Six solenoid valves and their driver sit on an upright plate high on a moving lance, and need a cover against drifting spray. It should come off without disturbing hoses or cables, which all enter through the plate's back.

The plate is 186.5 mm wide, 381.5 mm high and 10 mm thick. From its lower rear corner, its rear edge has M4 threads at heights 53.5 and 323.5, and its bottom edge has one 93.5 mm forward, all in the middle of the thickness. The valves stand 102 mm off the plate's face. The plate's back lies against the lance, which starts and stops at 3 m/s². We build 30 a year.

A five-sided tray slips over the plate's edges, so three M4 screws release it and nothing behind it moves. It is 190 x 385 mm and 127 mm deep, in 1.5 mm steel. Inside, that leaves 13.5 mm in front of the valves.

The sheet is laser-cut and all four sides are bent up. The screws draw the rear and bottom sides against the plate. The front and top sides keep 0.5 mm of room, because powder coat on the inside would otherwise jam the fit.

The corners are not welded, and slits of about 2 mm stay open there. The cover keeps off drifting mist but isn't sealed against a jet.

The part in build123d (millimetres):

```python
"""Valve cover. x runs forward, y up, z toward the lance from the cover's outer face. The plate's lower rear corner lies at x = -123.5, y = -283.5."""

from build123d import *

def grid(xs, ys):
    return [(x, y) for x in xs for y in ys]


CLEAR = {4: 4.5, 5: 5.5, 6: 6.6, 8: 9, 10: 11, 12: 13.5}
VALVE_BOX_Y, VALVE_BOX_Z, VALVE_BOX_D, VALVE_PLATE_T, COVER_T = (-65, 125), (-285, 100), 127, 10, 1.5
VALVE_COVER_ZS = (-230, 40)
WAYS = {"+x": (1, 0, 0), "-x": (-1, 0, 0), "+y": (0, 1, 0), "-y": (0, -1, 0), "+z": (0, 0, 1), "-z": (0, 0, -1)}
DOWN = (Align.CENTER, Align.CENTER, Align.MAX)


def seats(way, level, points):
    """Places on the face that lies at level and looks along way; the z of each points out of that face."""
    k = "xyz".index(way[1])
    return [Plane((*p[:k], level, *p[k:]), z_dir=WAYS[way]).location for p in points]


def block(xs, ys, zs, mode=Mode.ADD):
    with Locations((sum(xs) / 2, sum(ys) / 2, sum(zs) / 2)):
        Box(*(abs(b - a) for a, b in (xs, ys, zs)), mode=mode)


def bore(places, d, depth):
    with Locations(*places):
        Cylinder(d / 2, depth, align=DOWN, mode=Mode.SUBTRACT)


def folded(xs, ys, t, flanges):
    """A sheet on z = 0, xs by ys outside, with flanges (side, height, span or None) bent up at an inner radius of t."""
    sides = [side for side, _, _ in flanges]
    flat = [(a + 2 * t * ("-" + k in sides), b - 2 * t * ("+" + k in sides)) for k, (a, b) in (("x", xs), ("y", ys))]
    block(*flat, (0, t))
    for side, height, span in flanges:
        k, out = "xy".index(side[1]), Vector(WAYS[side])
        span = span or flat[1 - k]
        root = [sum(span) / 2, sum(span) / 2, 2 * t]
        root[k] = flat[k][side[0] == "+"]
        with BuildSketch(Plane(tuple(root), out, out.cross(Vector(0, 0, 1)))) as bend:
            Circle(2 * t)
            Circle(t, mode=Mode.SUBTRACT)
            Rectangle(2 * t, 2 * t, align=(Align.MIN, Align.MAX), mode=Mode.INTERSECT)
            with Locations((t, 0)):
                Rectangle(t, height - 2 * t, align=(Align.MIN, Align.MIN))
        extrude(bend.sketch, (span[1] - span[0]) / 2, both=True)


VALVE_COVER_FOLD = (-VALVE_BOX_Y[1], -VALVE_BOX_Y[0]), VALVE_BOX_Z, COVER_T, [(side, VALVE_BOX_D, None) for side in ("-y", "+y", "-x", "+x")]

xs, level = VALVE_COVER_FOLD[0], VALVE_BOX_D - VALVE_PLATE_T / 2
with BuildPart() as cover:
    folded(*VALVE_COVER_FOLD)
    bore(seats("-x", xs[0], grid(VALVE_COVER_ZS, [level])) + seats("-y", VALVE_BOX_Z[0], [(sum(xs) / 2, level)]), CLEAR[4], COVER_T)

result = cover.part
```
